When the forks of our stacker come down on an obstacle, the lift chains go slack and could climb off their sheaves. Something must keep them on, and the two cables beside them too.

All this sits on the ram's head; measure from its middle and up from the sheaves' axis. The sheaves lie 49 to 89 mm either side, with flanges of 72 radius. The chain's outer edge runs at 74.5 and its inner edge at 59.5. Cable pulleys lie 99 to 117 either side, with a radius of 75; their 8 mm cable lies at 63 to 71. Two spacers with M8 screws stand 30 either side, and their tops are 78 above the axis.

Allow 200 N upward at either end from a chain or cable that tightens askew. The part rides up and down with the ram. 200 a year.

A chain leaves its sheave only if its inner edge rises from 59.5 to over 72, a lift of 12.5 mm. A flat bar resting on the spacers has its underside at 78, so the chain can rise 3.5. The cable would have to rise 12 mm and can rise 7. The gap over the pulley's rim is 3 mm, too small for an 8 mm cable.

So a straight bar does for all four, with no bends. It is 234 mm long, which ends it level with the pulleys' outer faces.

Each end hangs 87 mm beyond its screw. At 200 N the moment is 17.4 Nm, and the 40 x 8 section, less its 9 mm hole, sees 53 MPa. I saw it from S355 flat bar, drill two 9 mm holes and powder-coat it. Two screws take it off when a chain has to be changed.

The part in build123d (millimetres):

```python
"""Chain keeper. Lies over both sheaves and both pulleys, too close for a chain or a lead to pass.
z = 0 is its underside, 78 above the sheaves' axis."""

from collections import namedtuple
from build123d import *

def pair(points):
    """The points and their mirror images across the truck."""
    return [(s * p[0], *p[1:]) for s in SIDES for p in points]


SIDES = (-1, 1)
DOWN = (0, 0, -1)
PITCH = {3: 0.5, 4: 0.7, 5: 0.8, 6: 1, 8: 1.25, 10: 1.5, 12: 1.75, 16: 2}
CLEAR = {3: 3.4, 4: 4.5, 5: 5.5, 6: 6.6, 8: 9, 10: 11, 12: 13.5, 16: 17.5}
PULLEY_X = 108
PULLEY_W = 18
KEEPER_W = 40
KEEPER_T = 8
KEEPER_SCREWS = pair([(30, 0)])
Bore = namedtuple("Bore", "at way d depth kind blind sink fine", defaults=("plain", False, 0, None))


def through(points, t, d, kind="plain", sink=0):
    """Holes through a plate that lies on z = 0."""
    return [Bore((u, v, t), DOWN, d, t, kind, False, sink) for u, v in points]


KEEPER_HOLES = through(KEEPER_SCREWS, KEEPER_T, CLEAR[8])


def facing(point, way):
    """A place whose z axis points along way."""
    return Location(Plane(point, z_dir=way))


def box(x0, x1, y0, y1, z0, z1, mode=Mode.ADD):
    with Locations(((x0 + x1) / 2, (y0 + y1) / 2, (z0 + z1) / 2)):
        Box(abs(x1 - x0), abs(y1 - y0), abs(z1 - z0), mode=mode)


def peg(d, point, way, length, mode=Mode.ADD):
    with Locations(facing(point, way)):
        Cylinder(d / 2, length, align=(Align.CENTER, Align.CENTER, Align.MIN), mode=mode)


def pilot_depth(hole):
    return hole.depth + 3 * PITCH[hole.d]


def drill(holes):
    for h in holes:
        start = Vector(h.at) - Vector(h.way)
        peg(h.d, start, h.way, h.depth + (1 if h.blind else 2), Mode.SUBTRACT)
        if h.blind and h.kind == "tap":
            peg(round(h.d - PITCH[h.d], 1), h.at, h.way, pilot_depth(h), Mode.SUBTRACT)
        if h.sink:
            with Locations(facing(h.at, h.way)):
                Cone(h.sink / 2, 0, h.sink / 2, align=(Align.CENTER, Align.CENTER, Align.MIN), mode=Mode.SUBTRACT)


KEEPER_HALF = PULLEY_X + PULLEY_W / 2

with BuildPart() as p:
    box(-KEEPER_HALF, KEEPER_HALF, -KEEPER_W / 2, KEEPER_W / 2, 0, KEEPER_T)
    drill(KEEPER_HOLES)

result = p.part
```
